Inside a sealed guitar tuning peg, this wheel turns the string post, one turn for 18 turns of the worm.

- Worm: nickel-plated steel, one right-handed start, module 0.5, 20 degree flanks, 6.95 mm outside and 5.95 mm pitch diameter, lead angle 4.8 degrees.
- The axes cross at 90 degrees, 7.625 mm apart.
- Along the post, behind the housing's mounting face: the bearing boss ends at 2.9 mm, the wheel follows after 0.12 mm of end play, and the worm's axis lies at 5.2 mm.
- Post end: 4.47 mm across, 3.52 mm over two flats, 4.3 mm long. An M2.5 pan-head screw clamps the wheel on it against a step.
- Chamber: 11.2 mm across at its narrowest. The wheel is put in along its axis, with the worm already in place.
- Torque from the string: 0.45 N m, held for months.
- Lost motion must be small, but the mesh must never bind.
- Slow hand use, greased once; a mid-priced product.
- Needed: 300,000 a year.

Eighteen teeth of module 0.5 give a 9 mm pitch circle, so the teeth take 450 / 4.5 = 100 N. The given centres leave room for a profile shift of 0.3, which thickens each tooth by about 0.11 mm at the pitch circle. The outside becomes 10.3 mm and passes into the chamber.

Brass runs well on nickel-plated steel, and it turns, broaches and hobs cheaply. The teeth slant by the worm's 4.8 degrees and run straight through with no throat, so the wheel can be twisted into mesh from behind. The price is a small contact patch: the flanks bed in under the first full load.

The wheel is 4.5 mm wide, 0.2 mm more than the post's end, so the screw bears on it. The hole is 4.5 mm across and 3.55 mm over its flats, 0.03 mm larger than the post. Backlash is cut at 0.025 mm, to leave room for the worm's plating.

CAD program (FreeCAD, mm):

```python
"""Worm wheel. Its back lies on z = 0, and +Z points to the housing's mounting face.
WORM_Y, BOSS_FACE, WHEEL_FRONT and WHEEL_BACK count from that mounting face, negative behind it."""

import FreeCAD as App
import Part
from FreeCAD import Vector
from math import acos, atan, cos, degrees, pi, radians, sin, sqrt, tan

WORM_BORE = 7
PLAY = 0.05
MODULE, TEETH, SHIFT, PRESSURE, BACKLASH = 0.5, 18, 0.3, 20, 0.025  # backlash before the worm is plated
WORM_D = WORM_BORE - PLAY
LEAD = pi * MODULE
WORM_PITCH_D = WORM_D - 2 * MODULE
LEAD_ANGLE = degrees(atan(MODULE / WORM_PITCH_D))
WHEEL_D = MODULE * (TEETH + 2 + 2 * SHIFT)
WORM_Y = -5.2
BOSS_FACE = -2.9
KEY_HOLE_D = 4.5
KEY_HOLE_AF = 3.55
CHAMFER = 0.2
END_PLAY = 0.12
WHEEL_W = 4.5
WHEEL_FRONT = BOSS_FACE - END_PLAY
WHEEL_BACK = WHEEL_FRONT - WHEEL_W


def flatted(d, across):
    """A circle with two flats, which face along Y."""
    x, y = sqrt(d**2 - across**2) / 2, across / 2
    edges = [
        Part.LineSegment(Vector(-x, -y, 0), Vector(x, -y, 0)).toShape(),
        Part.Arc(Vector(x, -y, 0), Vector(d / 2, 0, 0), Vector(x, y, 0)).toShape(),
        Part.LineSegment(Vector(x, y, 0), Vector(-x, y, 0)).toShape(),
        Part.Arc(Vector(-x, y, 0), Vector(-d / 2, 0, 0), Vector(-x, -y, 0)).toShape(),
    ]
    return Part.Face(Part.Wire(edges))


def wheel_outline():
    """Involute teeth, one of them on +X."""
    pitch_r, alpha = MODULE * TEETH / 2, radians(PRESSURE)
    base, tip, root = pitch_r * cos(alpha), WHEEL_D / 2, WHEEL_D / 2 - 2.25 * MODULE
    half = (LEAD / 2 + 2 * SHIFT * MODULE * tan(alpha) - BACKLASH) / (2 * pitch_r) + tan(alpha) - alpha

    def polar(r, angle):
        return Vector(r * cos(angle), r * sin(angle), 0)

    def flank(r, side, tooth):
        roll = acos(base / r)
        return polar(r, 2 * pi * tooth / TEETH + side * (half - tan(roll) + roll))

    def spline(points):
        curve = Part.BSplineCurve()
        curve.interpolate(points)
        return curve.toShape()

    radii = [base + (tip - base) * (k / 5) ** 1.5 for k in range(6)]
    edges = []
    for n in range(TEETH):
        rising = [flank(r, -1, n) for r in radii]
        falling = [flank(r, 1, n) for r in reversed(radii)]
        edges += [
            spline(rising),
            Part.Arc(rising[-1], polar(tip, 2 * pi * n / TEETH), falling[0]).toShape(),
            spline(falling),
            Part.Arc(falling[-1], polar(root, 2 * pi * (n + 0.5) / TEETH), flank(base, -1, n + 1)).toShape(),
        ]
    return Part.Wire(edges)


def twist_extrude(outline, height, angle):
    """Extrude a wire along +Z while it turns about the Z axis by angle."""
    spine = Part.Wire([Part.LineSegment(Vector(0, 0, 0), Vector(0, 0, height)).toShape()])
    helix = Part.Wire(Part.makeHelix(360 / angle * height, height, 1).Edges)
    sweep = Part.BRepOffsetAPI.MakePipeShell(spine)
    sweep.setAuxiliarySpine(helix, True, 0)
    sweep.add(outline)
    sweep.build()
    sweep.makeSolid()
    return sweep.shape()


twist = degrees(WHEEL_W * tan(radians(LEAD_ANGLE)) / (MODULE * TEETH / 2))
# turned by half a tooth, so that the seam of the blank falls in a gap
blank = Part.makeCylinder(WHEEL_D / 2 + CHAMFER, WHEEL_W)
blank = blank.rotated(Vector(0, 0, 0), Vector(0, 0, 1), 180 / TEETH)
blank = blank.makeChamfer(2 * CHAMFER, [e for e in blank.Edges if isinstance(e.Curve, Part.Circle)])
wheel = twist_extrude(wheel_outline(), WHEEL_W, twist)
wheel = wheel.rotated(Vector(0, 0, 0), Vector(0, 0, 1), twist * (WHEEL_BACK - WORM_Y) / WHEEL_W)
wheel = wheel.common(blank)
wheel = wheel.cut(flatted(KEY_HOLE_D, KEY_HOLE_AF).extrude(Vector(0, 0, WHEEL_W)))

result = wheel
Part.show(result)
```
